A pressure sensor is kept at 45 °C in a small round oven. The shell is its side wall and spreads the heat.

- A self-adhesive foil heater, 44 mm wide and 198 mm long, is wound once round the middle and must lie flat, without overlapping.
- Inside are a sensor 54 mm in diameter and a round board of 55 mm. Together, with the board's screw heads, they are 44.6 mm long, and need at least 3 mm of air at the board's end.
- Discs 56.9 mm in diameter and 8 mm thick close both ends, flush. Each is tapped M3 at three places round its rim, at 90, 210 and 330 degrees, 4.5 mm from its outer face. The joints are filled with heat-conducting paste.
- Foam is laid tight over everything, so nothing may stand more than 0.3 mm proud.
- Up to 4 W leaves through one end. That end may be at most 1 K cooler than the heated band.
- 600 a year, indoors.

The heater fixes the outside: 63.5 mm gives a circumference of 199.5 mm, so 198 mm of foil goes round once and leaves a gap of 1.5 mm. The bore is 57 mm, a slip fit on the end discs with 0.1 mm for paste, and clears the board by 1 mm all round.

That makes the wall 3.25 mm. In aluminium its 615 mm² carries 4 W over the 10 mm from heater to end with a drop of 4 × 0.010 / (167 × 0.000615) = 0.4 K. A 1 mm wall would lose more than 1 K, and could not take a countersunk head.

Length is 64 mm: two discs of 8 mm, the 44.6 mm stack and 3.4 mm of air. The shell is turned from tube, then drilled with three 3.4 mm holes at each end. They are countersunk to 6.8 mm, so on the round surface the flat heads stand at most 0.2 mm proud. The countersinks end 7.9 mm from each end, 2.1 mm clear of the heater.

The part in CadQuery (millimetres):

```python
"""Oven shell."""

import math

import cadquery as cq

CLEAR = {3: 3.4, 4: 4.5}  # clearance holes
SHELL_D = 63.5
SHELL_BORE = 57
SHELL_L = 64
CAP_T = 8
SINK_D = 6.8
SINK_IN = 4.5
SHELL_TURN = 90


def radial(d, a):
    """The plane touching the oven's side at angle a, x along the oven and z pointing outward."""
    x, y = math.cos(math.radians(a)), math.sin(math.radians(a))
    return cq.Plane(origin=(d / 2 * x, d / 2 * y, 0), xDir=(0, 0, 1), normal=(x, y, 0))


def ring(outside, bore, height):
    return cq.Workplane("XY").circle(outside / 2).circle(bore / 2).extrude(height)


shell = ring(SHELL_D, SHELL_BORE, SHELL_L)
for a in (0, 120, 240):
    shell = (
        shell.copyWorkplane(cq.Workplane(radial(SHELL_D, SHELL_TURN + a)))
        .pushPoints([(SINK_IN, 0), (SHELL_L - SINK_IN, 0)])
        .cskHole(CLEAR[3], SINK_D, 90, depth=CAP_T)
    )

result = shell
```
